This part joins a servo motor, a strain-wave reducer and a robot's base on one vertical axis. Datum: the reducer's face, z = 0, with the base and motor below.

- Reducer: Ø142, pilot Ø105 × 4, twelve M5 screws on Ø132, first at 0°.
- Motor: pilot Ø70 × 3, four M6 screws on Ø90, first at 45°. Its 35 mm shaft must end 13 mm above the datum.
- Base: face at z −12, Ø110 H7 bore, twelve M6 threads on Ø125, first at 15°. The reducer covers these screws.

The reducer's grease must pass neither joint face; O-rings of 2 mm cord are in stock. The joint sees 580 N m of tilt and 395 N m of torque. Motor and reducer must run true to each other; the base's bore only has to centre roughly. 400 a year.

Concentric pilots make this a turned part. Both are bored in one chucking, so the motor's shaft runs true in the reducer. Aluminium 6061-T6 cuts quickly and is strong enough: tilt puts 4 × 580 / (12 × 0.132) = 1.5 kN on the worst M5 screw, in 11 mm of thread.

The shaft sets the height: 35 − 13 = 22 mm. A Ø142 flange, 12 thick, rests on the base. Below it a spigot of Ø109.88 enters the bore with 0.12 mm of play.

The base screws lie under the reducer, so their heads sink into counterbores 6.5 deep, 0.5 below the face. They sit midway between the reducer's threads.

Round each pilot is an O-ring seat, 2.7 wide and 1.5 deep, which squeezes the cord by 25%. The motor's threads are blind: drilled 14 mm into 17.5, they leave no path for grease.

The model, in CadQuery:

```python
"""Shoulder adapter."""

import math
import cadquery as cq

PITCH = {3: 0.5, 4: 0.7, 5: 0.8, 6: 1, 8: 1.25, 10: 1.5, 12: 1.75}  # ISO 261 coarse threads
CLEAR = {3: 3.4, 4: 4.5, 5: 5.5, 6: 6.6, 8: 9, 10: 11}  # ISO 273 medium holes

MOTOR_PILOT, MOTOR_CIRCLE, MOTOR_SCREW = 70, 90, 6  # 1 kW
GEAR_D, GEAR_CIRCLE, GEAR_SCREWS, GEAR_PILOT, GEAR_PILOT_H = 142, 132, 12, 105, 4
ADAPTER_T, ADAPTER_FLANGE_T, ADAPTER_CIRCLE, ADAPTER_SPIGOT_D, ADAPTER_SINK, SPIGOT_PLAY = 22, 12, 125, 110, 6.5, 0.12
GLAND_W = 2.7
GLAND_H = 1.5


def broken(points, size):
    """A section of (r, z), drawn anticlockwise, with its outside corners chamfered."""
    out = []
    for k, p in enumerate(points):
        a, b = points[k - 1], points[(k + 1) % len(points)]
        convex = (p[0] - a[0]) * (b[1] - p[1]) - (p[1] - a[1]) * (b[0] - p[0]) > 0
        if convex:
            out += [tuple(p[i] + (q[i] - p[i]) * size / math.dist(p, q) for i in (0, 1)) for q in (a, b)]
        else:
            out.append(p)
    return out


# z = 0 is the reducer's face. Each pilot has an O-ring's seat round it.
motor, pilot, depth = MOTOR_PILOT / 2, GEAR_PILOT / 2, GEAR_PILOT_H + 0.5
SPIGOT_R = (ADAPTER_SPIGOT_D - SPIGOT_PLAY) / 2
inside = [
    (pilot + GLAND_W, 0),
    (pilot + GLAND_W, -GLAND_H),
    (pilot, -GLAND_H),
    (pilot, -depth),
    (motor, -depth),
    (motor, GLAND_H - ADAPTER_T),
    (motor + GLAND_W, GLAND_H - ADAPTER_T),
    (motor + GLAND_W, -ADAPTER_T),
]
outside = [
    (SPIGOT_R, -ADAPTER_T),
    (SPIGOT_R, -ADAPTER_FLANGE_T),
    (GEAR_D / 2, -ADAPTER_FLANGE_T),
    (GEAR_D / 2, 0),
]
SHOULDER_ADAPTER = broken(inside + outside, 0.3)

part = cq.Workplane("XZ").polyline(SHOULDER_ADAPTER).close().revolve(360, (0, 0), (0, 1))

# base screw holes and their counterbores
part = (
    part.copyWorkplane(cq.Workplane("XY"))
    .polarArray(ADAPTER_CIRCLE / 2, 180 / GEAR_SCREWS, 360, GEAR_SCREWS)
    .cboreHole(CLEAR[6], 11, ADAPTER_SINK)
)

# reducer threads
part = (
    part.copyWorkplane(cq.Workplane("XY"))
    .polarArray(GEAR_CIRCLE / 2, 0, 360, GEAR_SCREWS)
    .circle(5 / 2)
    .cutBlind(-ADAPTER_FLANGE_T)
)

# motor threads, with their core holes drilled deeper
for d, deep in [(MOTOR_SCREW, 11.5), (MOTOR_SCREW - PITCH[MOTOR_SCREW], 11.5 + 2.5 * PITCH[MOTOR_SCREW])]:
    part = (
        part.copyWorkplane(cq.Workplane("XY", origin=(0, 0, -ADAPTER_T)))
        .polarArray(MOTOR_CIRCLE / 2, 45, 360, 4)
        .circle(d / 2)
        .cutBlind(deep)
    )

result = part
```
